Inside a welded box beam we need cross frames that keep its section square. The box is 400.9 mm wide and 500.9 mm high inside; its middle is the datum. Fillet welds run along all four inner corners and must pass the frame.

A travelling head hangs in front of the beam and twists it with up to 7.4 kNm. Cables, air lines and coolant hoses run lengthwise through the middle, and need a clear opening at least 200 wide and 300 high without sharp corners. The frames go in before the box is closed. Ten go into each beam, which makes 200 a year.

A frame like this has to carry shear around a large hole. The twist causes a shear flow of T/2A, about 18 N/mm, or 7 kN across the box's width.

I use 9.53 mm S235 plate, 400.9 x 500.9 mm, so that all four edges touch the box. The opening is an upright slot, 220 wide and 340 high. Its round ends leave no corner to start a crack. The legs beside it are 90 mm wide. Each takes half of the 7 kN and bends: 100 mm above the middle that is 3.5 kN x 0.1 m / 15,300 mm3 = 23 MPa. Above and below the slot 80 mm remain.

The four corners are cut off by 20 mm, which lets the beam's long welds run through. Laser cutting makes outline and slot in one go, and nothing needs machining. But it leaves the slot's two rims sharp, and left so they would chafe the cables and hoses. Both therefore get a 1 mm chamfer all round, by hand grinder, before the frame goes into the beam.

The model, in build123d:

```python
"""Diaphragm."""

from functools import cache
from build123d import *

P10 = 9.53
BEAM_DEEP = 420
BEAM_LOW = 1110
BEAM_TOP = 1630
CUT = Mode.SUBTRACT
WAYS = {"+X": (1, 0, 0), "-X": (-1, 0, 0), "+Y": (0, 1, 0), "-Y": (0, -1, 0), "+Z": (0, 0, 1), "-Z": (0, 0, -1)}


def outline(*corners):
    """A sketch through corners (u, v) or (u, v, radius)."""
    with BuildSketch() as sketch:
        Polygon(*[c[:2] for c in corners], align=None)
        for u, v, radius in (c for c in corners if len(c) > 2 and c[2]):
            fillet(sketch.vertices().sort_by_distance((u, v, 0))[0], radius)
    return sketch.sketch


def cut_corners(w, h, c):
    w, h = w / 2, h / 2
    return outline((w, c - h), (w, h - c), (w - c, h), (c - w, h), (-w, h - c), (-w, c - h), (c - w, -h), (w - c, -h))


def slot(a, b, width):
    with BuildSketch() as sketch:
        SlotCenterPoint(((a[0] + b[0]) / 2, (a[1] + b[1]) / 2), b, width)
    return sketch.sketch


def prism(axis, a, b, sketch, mode=Mode.ADD):
    """Extrudes a sketch along X (drawn in y, z), Y (x, z) or Z (x, y) from a to b."""
    a, b = sorted((a, b))
    plane = {"X": Plane.YZ.offset(a), "Y": Plane.XZ.offset(-a), "Z": Plane.XY.offset(a)}[axis]
    extrude(plane * sketch, b - a, dir=WAYS["+" + axis], mode=mode)


@cache
def make_diaphragm():
    with BuildPart() as part:
        prism("X", -P10 / 2, P10 / 2, cut_corners(BEAM_DEEP - 2 * P10, BEAM_TOP - BEAM_LOW - 2 * P10, 20))
        prism("X", -P10 / 2, P10 / 2, slot((0, -60), (0, 60), 220), CUT)
        rims = [edge for face in part.faces().filter_by(Axis.X) for wire in face.inner_wires() for edge in wire.edges()]
        chamfer(rims, 1)  # by hand grinder, so that the slot can't chafe cables and hoses
    return part.part


result = make_diaphragm()
```
